A small drone lands on two legs and a fin under its tail, which has a pad of its own. Under the fuselage hangs a radar pod, which reaches 100 mm lower than the legs' feet. Each foot needs something between it and the ground that grips and takes the sting out of a touchdown. The foot is a flat, level face with a streamlined outline: 119 mm long, 15.5 mm wide at about a third of its length, with a round nose and a tail 1.2 mm wide. Nothing may stand out beyond that outline, since the foot flies in the airstream.

A hard landing puts 240 N on one foot. Surfaces are concrete, grass and gravel, wet or dry, from 0 to 40 °C, with long spells in the sun. It must be possible to replace a worn one. 120 a year.

Spread over the foot's area of about 1,300 mm², 240 N is only 0.18 MPa, so a plain flat pad bears it and needs no moulded tread. I choose EPDM because it stands sun and rain and keeps its grip when wet.

The pad is cut by laser from 3 mm sheet to the foot's own outline. A laser follows the round nose and the narrow tail without a die, and the same file serves both feet, since the outline is symmetrical. At 3 mm the rubber can give a little on gravel, yet the edge stays low enough not to roll off sideways under a sliding foot. On flat concrete 240 N squeezes it by 0.14 mm at most (0.18 MPa over a modulus of about 4 MPa, times 3 mm), so it hardly softens a landing: it takes up less than 0.02 J (half of 240 N times 0.14 mm), while the 12 kg drone brings 1.5 J at only 0.5 m/s. The pad grips, but it doesn't take the sting out of a touchdown. The leg still has to bear the full 240 N, and the spring must come from the legs. Both faces are flat. It is glued over its whole area, and a worn one can be peeled off and replaced.

On legs as short as the brief's, these pads don't reach the ground while the radar pod is on: with 3 mm of rubber under the feet the pod is still 97 mm lower, and takes the landing itself. So I ask the designers of the legs and the tail fin to make both reach 150 mm lower, which leaves 53 mm under the pod. The legs must go on outward at the slant they have at the foot, or the taller drone tips over more easily; that puts each foot 103 mm further out and makes each leg about 180 mm longer. Their strength and the fin's must be worked out again for the longer lever, and each leg must give about 6 mm under 240 N, so that the two take up the 1.5 J. Until the drone has those legs and that fin, it can't land on these pads with the pod on. The foot keeps its outline on the longer leg, so the pad fits it unchanged; the table of leg sections below starts with the lowered foot.

The part in FreeCAD (millimetres):

```python
"""Leg sole."""

import math
import FreeCAD as App
import Part
from FreeCAD import Vector

LEG = [(-50, 213, 154, 273, 16)]  # z from the pod's lowest point, y, nose, tail, thickness; the foot comes first
SOLE_T = 3


def thickness_at(u):
    """Half thickness of a four-digit NACA section of thickness 1, at the share u of its chord."""
    return 5 * (0.2969 * math.sqrt(u) - 0.126 * u - 0.3516 * u ** 2 + 0.2843 * u ** 3 - 0.1036 * u ** 4)


def strut_section(row):
    """A level streamlined section of a leg."""
    z, y, nose, tail, thick = row
    shares = [1 - math.cos(math.pi * k / 20) for k in range(11)]
    half = [(nose + (tail - nose) * u, (thick - 1.2) * thickness_at(u) + 0.6 * math.sqrt(u)) for u in shares]
    points = [Vector(x, y + w, z) for x, w in reversed(half)] + [Vector(x, y - w, z) for x, w in half[1:]]
    curve = Part.BSplineCurve()
    curve.interpolate(Points=points, Parameters=[float(k) for k in range(len(points))])
    tail_edge = Part.LineSegment(points[-1], points[0]).toShape()
    return Part.Face(Part.Wire([curve.toShape(), tail_edge]))


row = LEG[0]

sole = strut_section((0, 0, 0, row[3] - row[2], row[4])).extrude(Vector(0, 0, SOLE_T))

result = sole
Part.show(result)
```
